- Drives three toothed racks at once, 120° apart, so that a gripper's jaws move together.
- Datum: upper face of the retaining clip on the gearbox shaft, z up.
- Shaft: 8 mm, ending at z = 8.3, with a 2 × 2 × 8 mm parallel key that stands 0.8 mm out. An M4 end screw has a flange 9.4 mm across and 0.8 thick.
- Racks: module 0.8, 20° pressure angle, pitch lines 9.6 mm from the axis, teeth from z = 4.05 to 9.05. They are lowered into mesh from above.
- Jaw shields pass at z = 9.3.
- Torque 2.3 N m, normally shared; one rack may take all of it, 240 N.
- It turns 122° each way, about a million times a year, in grease.

A pitch radius of 9.6 mm and module 0.8 give 24 teeth. As 24 divides by three, every rack meets the same tooth position.

With 240 N on one tooth, 4.5 mm of effective face and a form factor of 0.34, the root stress is 240 / (4.5 × 0.8 × 0.34) = 196 MPa. Case-hardened 16MnCr5 carries that; wear over a million cycles a year is to be tested. The blank is turned, broached and hobbed; bore and clip face are ground after hardening.

The pinion is 9 mm high, to stay under the jaw shields. A 10 mm recess, 0.8 mm deep, takes the end screw's flange. Its floor is 0.1 mm below the shaft's end, so the screw tightens on the shaft and leaves the pinion that much float.

The key bears 2.3 N m at about 90 MPa. The teeth's upper ends are chamfered to lead the racks in.

The part in CadQuery (millimetres):

```python
"""Pinion. Origin: the middle of the face that bears on the clip."""

import math
import cadquery as cq

LEAD = 0.3  # lead-in of the bore
MODULE, TEETH, PRESSURE, BACKLASH = 0.8, 24, 20, 0.04  # the backlash is taken off both pinion and rack
PITCH_R = MODULE * TEETH / 2
TOOTH_PITCH = math.pi * MODULE
PINION_FACE = 9
PINION_SEAT_D = 10
PINION_SEAT_DEPTH = 0.8
PINION_EDGE = 0.5
SHAFT_D = 8
KEY_W = 2
KEYWAY_TO = 5


def turned(u, v, angle):
    """The point (u, v), turned about the axis by an angle in degrees."""
    c, s = math.cos(math.radians(angle)), math.sin(math.radians(angle))
    return (u * c - v * s, u * s + v * c)


def lathe(*points):
    """A solid of revolution about z from its (radius, z) corners."""
    return cq.Workplane("XZ").polyline(points).close().revolve(360, (0, 0, 0), (0, 1, 0))


def pinion_outline():
    """Involute teeth, one of them centred on each rack's side."""
    alpha = math.radians(PRESSURE)
    base, root, tip = PITCH_R * math.cos(alpha), PITCH_R - 1.25 * MODULE, PITCH_R + MODULE

    def half_angle(r):
        a = math.acos(min(base / r, 1))
        return math.degrees((TOOTH_PITCH / 2 - BACKLASH) / (2 * PITCH_R) + math.tan(alpha) - alpha - math.tan(a) + a)

    radii = [base + (tip - base) * k * k / 16 for k in range(5)]
    step = 360 / TEETH
    outline = cq.Workplane("XY").moveTo(*turned(root, 0, -half_angle(base)))
    for k in range(TEETH):
        mid = 360 * k / TEETH
        up, down = ([turned(r, 0, mid + side * half_angle(r)) for r in radii] for side in (-1, 1))
        outline = (
            outline.lineTo(*up[0])
            .spline(up[1:], includeCurrent=True)
            .threePointArc(turned(tip, 0, mid), down[-1])
            .spline(down[-2::-1], includeCurrent=True)
            .lineTo(*turned(root, 0, mid + half_angle(base)))
            .threePointArc(turned(root, 0, mid + step / 2), turned(root, 0, mid + step - half_angle(base)))
        )
    return outline.close()


bore, tip, seat, floor = SHAFT_D / 2, PITCH_R + MODULE, PINION_SEAT_D / 2, PINION_FACE - PINION_SEAT_DEPTH
result = (
    pinion_outline()
    .extrude(PINION_FACE)
    .cut(lathe((tip - PINION_EDGE, PINION_FACE), (tip + PINION_EDGE, PINION_FACE - 2 * PINION_EDGE), (tip + PINION_EDGE, PINION_FACE)))  # the racks slide into mesh
    .cut(lathe((0, 0), (bore + LEAD, 0), (bore, LEAD), (bore, floor), (seat, floor), (seat, PINION_FACE), (0, PINION_FACE)))
    .cut(cq.Workplane("XY").box(KEYWAY_TO, KEY_W, PINION_FACE, centered=(False, True, False)))
)
```
